Design the double-acting piston that drives one jaw of an air gripper. Datum: its middle, on the axis of a 14 mm hardcoated, greased bore. It strokes 6.7 mm at up to 7 bar.

- A 2.5 mm dowel stands upright at the middle, from 0.2 mm below the axis up into the jaw. The jaw resists with up to 108 N, 14 mm above the axis.
- The dowel passes a slot in the bore's crown. Over the stroke this slot reaches up to 8.15 mm from the piston's middle, and a 0.35 mm deep relief around it, which spares the seal that is pushed past, up to 8.76 mm. Air must not reach either.
- Seals are stock lip seals, 14 × 8 × 2.55 mm.
- A 4 × 3 mm magnet faces sideways, square to the dowel, toward a switch.
- Inward, a fixed pin leaves 12.5 mm from the middle; outward, a cover leaves 13.3 mm.

It is pushed in from the end of the bore and must be turned upright there. Quantity: 2,000 a year.

The crown slot decides the length. The seals must stay outside 8.15 mm, so their heels sit at 8.3 mm. At full stroke the inner heel overhangs the relief by 0.46 mm, but the lips seal at about 10.5 mm, well beyond it. With 3 mm grooves and 0.9 mm end flanges the piston is 24.4 mm long, and clears the fixed pin by 0.3 mm.

It is turned from 6061-T6 in one chucking, so skirt and grooves run true, then cross-drilled and anodised. The skirt is 13.92 mm in diameter. The dowel's pull tips it, 108 × 14 / 16 = 94.5 N at each end at most, so both skirt edges are eased by 0.1 mm over 0.3 mm to ride on the grease.

The flanges are 11 mm across, which lets air reach the seal lips and lets the seals stretch over. The dowel hole is reamed to 2.52 mm for a slip fit, with a 0.5 mm chamfer to find the dowel. The magnet is bonded in a 4.05 mm pocket. A 1.2 mm slot in each face takes a flat driver, which turns the piston upright in the bore.

CAD program (build123d, mm):

```python
"""Piston. Along y, about its middle; the pin hole looks up and the magnet's pocket toward +x."""

import math
from build123d import *

DRILL_POINT = 140
REAM_ROOM = 0.6  # drilled hole under a reamer
REAM_STOCK = 0.2  # on the diameter
EDGE = 0.2  # broken edges and the mouths of small holes
LEAD_IN = 0.3  # where a part is put into a hole
BORE, BORE_Z = 14, 8.9  # one through bore for both pistons
DRIVE_PIN_Z = 8.7
DRIVE_HOLE, DRIVE_MOUTH = 2.52, 0.5  # close slip fit in piston and jaw, and the chamfer that finds the pin
PISTON, PISTON_L = BORE - 0.08, 24.4
SKIRT_LEAD, SKIRT_LEAD_DEPTH = 0.3, 0.1  # eases both edges of the skirt, so that they ride on the grease
DRIVER_SLOT, DRIVER_SLOT_W, DRIVER_SLOT_DEPTH = 10, 1.2, 1.5  # a round-bottomed slot in each face, by which a driver sets it under the drive pin
FLANGE, FLANGE_W = 11, 0.9  # under the bore's size, so that air reaches the lips
PISTON_HOLE_DEPTH = BORE / 2 + BORE_Z - DRIVE_PIN_Z
SEAL_ID = 8
SEAL_GROOVE_W = 3
SEAL_HEEL = PISTON_L / 2 - FLANGE_W - SEAL_GROOVE_W
MAGNET_POCKET = 4.05
MAGNET_POCKET_DEPTH = 3.5


def point_length(d):
    return d / 2 / math.tan(math.radians(DRILL_POINT / 2))


def pilot(d):
    """The stock drill that goes before a reamer."""
    return round((d - REAM_STOCK) * 20) / 20


def drilled(d, depth):
    """A blind hole that ends in the drill's point, at each of the current places."""
    Hole(d / 2, depth)
    with Locations((0, 0, -depth)):
        Cone(0, d / 2, point_length(d), align=(Align.CENTER, Align.CENTER, Align.MAX), mode=Mode.SUBTRACT)


def chamfered(d, depth, mouth=EDGE):
    CounterSinkHole(d / 2, d / 2 + mouth, depth, counter_sink_angle=90)


def reamed(d, depth, mouth=EDGE):
    chamfered(d, depth, mouth)
    drilled(pilot(d), depth + REAM_ROOM)


edge, top = PISTON / 2 - SKIRT_LEAD_DEPTH, SEAL_HEEL - SKIRT_LEAD
with BuildPart() as piston:
    with BuildSketch(Plane.XY.rotated((0, 90, 0))) as half:
        Polygon((0, -SEAL_HEEL), (edge, -SEAL_HEEL), (PISTON / 2, -top), (PISTON / 2, top), (edge, SEAL_HEEL), (0, SEAL_HEEL), align=None)
        Rectangle(SEAL_ID / 2, PISTON_L, align=(Align.MIN, Align.CENTER))
        with Locations((0, -(PISTON_L - FLANGE_W) / 2), (0, (PISTON_L - FLANGE_W) / 2)):
            Rectangle(FLANGE / 2, FLANGE_W, align=(Align.MIN, Align.CENTER))
        chamfer([v for v in half.vertices() if v.X > 0 and abs(v.Y) > PISTON_L / 2 - 0.01], LEAD_IN)
    revolve(axis=Axis.Y)
    with Locations((0, 0, BORE / 2)):
        reamed(DRIVE_HOLE, PISTON_HOLE_DEPTH, DRIVE_MOUTH)
    with Locations(Plane.YZ.offset(BORE / 2)):
        chamfered(MAGNET_POCKET, MAGNET_POCKET_DEPTH, LEAD_IN)
    with GridLocations(0, PISTON_L + DRIVER_SLOT - 2 * DRIVER_SLOT_DEPTH, 1, 2):
        Cylinder(DRIVER_SLOT / 2, DRIVER_SLOT_W, mode=Mode.SUBTRACT)

result = piston.part
```
